This lid covers the dust bin of a household robot vacuum and is opened by hand at each emptying. Coordinates in mm: x from the middle plane, y rearward, z up from the floor.

- Opening in a fixed panel, z 74 to 76.5: 201 × 97, centred at y −8.5, corners R20.5, sides bowed at R600, ends at R2000, upper edge chamfered 0.6. The lid lies flush.
- Two steel pins, 2 × 20, centred at x ±55 on the axis y 48.5, z 71, under the panel. The panel's edge is 9.8 from this axis at x 0 and 10.8 at x ±67.
- Room at each pin: x 48.6 to 67.4. Cheeks at x 61.4 to 65 reach 10.6 from the axis and stop the lid at 101°.
- A push latch at y −53.8 holds a glued strike, whose upper face is at z 74.1.
- The user must find by touch where to press.
- 100,000 a year.

The axis lies behind the lid and under the panel, so a straight hinge arm would run into the panel's edge. I hang the lid on two goosenecks, 4 mm thick and 18 wide, that curve round the axis at 11.5 mm inner radius and pass that edge with 0.7 to spare.

Each ends in an eye 12 mm wide on its pin. The outer 6 mm of the neck is cut away within 9.8 mm of the axis, and what remains lands on the cheek at 101°.

The plate is 2.4 mm thick with a 0.5 gap all round. Its lower edge is drawn in by 1.2; a square edge would pass 9.5 mm from the axis and strike the panel at 9.8. A groove 0.9 deep outlines a 44 × 20 push pad and leaves 1.5 mm beneath.

Injection-moulded ABS gives plate, necks and eyes in one piece. A slide from each side forms a neck and its pin hole, which tapers for release.

The model, in CadQuery:

```python
"""Lid."""

import math
import cadquery as cq

DRAFT = 0.7
BORE_DRAFT = 0.55
PIN_D = 2  # ISO 2338 hinge pins
DECK_Z, PANEL_Z = 74, 76.5
LID_W = 200
LID_L = 96
LID_Y = -8.5
LID_R = 20
LID_SIDE_R, LID_END_R = 600, 2000
PAD_W, PAD_L, PAD_Y, PAD_R = 44, 20, -4, 7
HINGE_X = 55
HINGE_Y = 48.5
HINGE_Z = 71
NECK_R, NECK_T, NECK_W, KNUCKLE_W = 11.5, 4, 18, 12  # gooseneck
NECK_X = HINGE_X - KNUCKLE_W / 2
NECK_FOOT = 316
STOP_R = 9.8


def polar(radius, angle, about=(0, 0)):
    return about[0] + radius * math.cos(math.radians(angle)), about[1] + radius * math.sin(math.radians(angle))


def slope(length, draft=DRAFT):
    return length * math.tan(math.radians(draft))


def oval_arcs(half_width, side_r, reach, flank, corner):
    """Centre, radius and angles of eight tangent arcs."""
    side, end = cq.Vector(half_width - side_r, 0), cq.Vector(0, reach - flank)
    a, b, span = side_r - corner, flank - corner, (end - side).Length
    along, way = (a * a - b * b + span * span) / (2 * span), (end - side).normalized()
    centre = side + way * along + cq.Vector(-way.y, way.x) * math.sqrt(a * a - along * along)
    sa, ea = (math.degrees(math.atan2(v.y, v.x)) for v in (centre - side, centre - end))
    x, y = centre.x, centre.y
    return [
        ((0, -end.y), flank, ea - 180, -ea),
        ((x, -y), corner, -ea, -sa),
        ((side.x, 0), side_r, -sa, sa),
        ((x, y), corner, sa, ea),
        ((0, end.y), flank, ea, 180 - ea),
        ((-x, y), corner, 180 - ea, 180 - sa),
        ((-side.x, 0), side_r, 180 - sa, 180 + sa),
        ((-x, -y), corner, 180 + sa, 180 + ea),
    ]


LID = oval_arcs(LID_W / 2, LID_SIDE_R, LID_L / 2, LID_END_R, LID_R)


def lid_outline(z, inset):
    centre, radius, start, _ = LID[0]
    outline = cq.Workplane("XY", origin=(0, LID_Y, z)).moveTo(*polar(radius - inset, start, centre))
    for centre, radius, a, b in LID:
        outline = outline.threePointArc(
            polar(radius - inset, (a + b) / 2, centre), polar(radius - inset, b, centre)
        )
    return outline.close().val()


def push_pad(inset):
    return (
        cq.Sketch()
        .rect(PAD_W - 2 * inset, PAD_L - 2 * inset)
        .vertices()
        .fillet(PAD_R - inset)
    )


def gooseneck(x, inset):
    inner, outer, half = NECK_R + inset, NECK_R + NECK_T - inset, NECK_T / 2 - inset
    foot, start, eye = NECK_FOOT, 160, 2.6 - inset

    def at(radius, side):
        return polar(radius, foot + side * math.degrees(math.asin(half / radius)))

    return (
        cq.Workplane("YZ", origin=(x, HINGE_Y, HINGE_Z))
        .moveTo(*polar(outer, start))
        .threePointArc(polar(outer, 220), at(outer, 1))
        .lineTo(*at(eye, 1))
        .threePointArc(polar(eye, foot - 180), at(eye, -1))
        .lineTo(*at(inner, -1))
        .threePointArc(polar(inner, 220), polar(inner, start))
        .close()
        .val()
    )


# panel
under = DECK_Z + 0.1
levels = [(under, 1.2), (PANEL_Z - 0.8, 0), (PANEL_Z - 0.2, 0), (PANEL_Z, 0.2)]
lid = cq.Workplane(obj=cq.Solid.makeLoft([lid_outline(z, inset) for z, inset in levels], True))

# groove around the push pad
groove_outer, groove_inner = (
    cq.Workplane("XY", origin=(0, PAD_Y, PANEL_Z - 0.9))
    .placeSketch(push_pad(bottom), push_pad(top).moved(cq.Location(cq.Vector(0, 0, 1))))
    .loft(ruled=True)
    for bottom, top in ((-0.6, -0.6 - slope(1)), (0.6, 0.6 + slope(1)))
)
lid = lid.cut(groove_outer.cut(groove_inner))

# hinge arms
neck_end, knuckle_end = NECK_X + NECK_W, NECK_X + KNUCKLE_W
neck = cq.Workplane(
    obj=cq.Solid.makeLoft([gooseneck(NECK_X, 0), gooseneck(neck_end, slope(NECK_W))], True)
)
bore_r = (PIN_D + 0.36) / 2
bore = (
    cq.Workplane("XY", origin=(0, HINGE_Y, HINGE_Z))
    .polyline(
        [
            (NECK_X, 0),
            (NECK_X, bore_r - slope(KNUCKLE_W, BORE_DRAFT)),
            (knuckle_end - 0.2, bore_r),
            (knuckle_end, bore_r + 0.2),
            (knuckle_end, STOP_R),  # what is left beside it meets the cheek
            (neck_end, STOP_R + slope(NECK_W - KNUCKLE_W)),
            (neck_end, 0),
        ]
    )
    .close()
    .revolve(360, (0, 0, 0), (1, 0, 0))
)
neck = neck.cut(bore)

result = lid.union(neck).union(neck.mirror("YZ"))
```
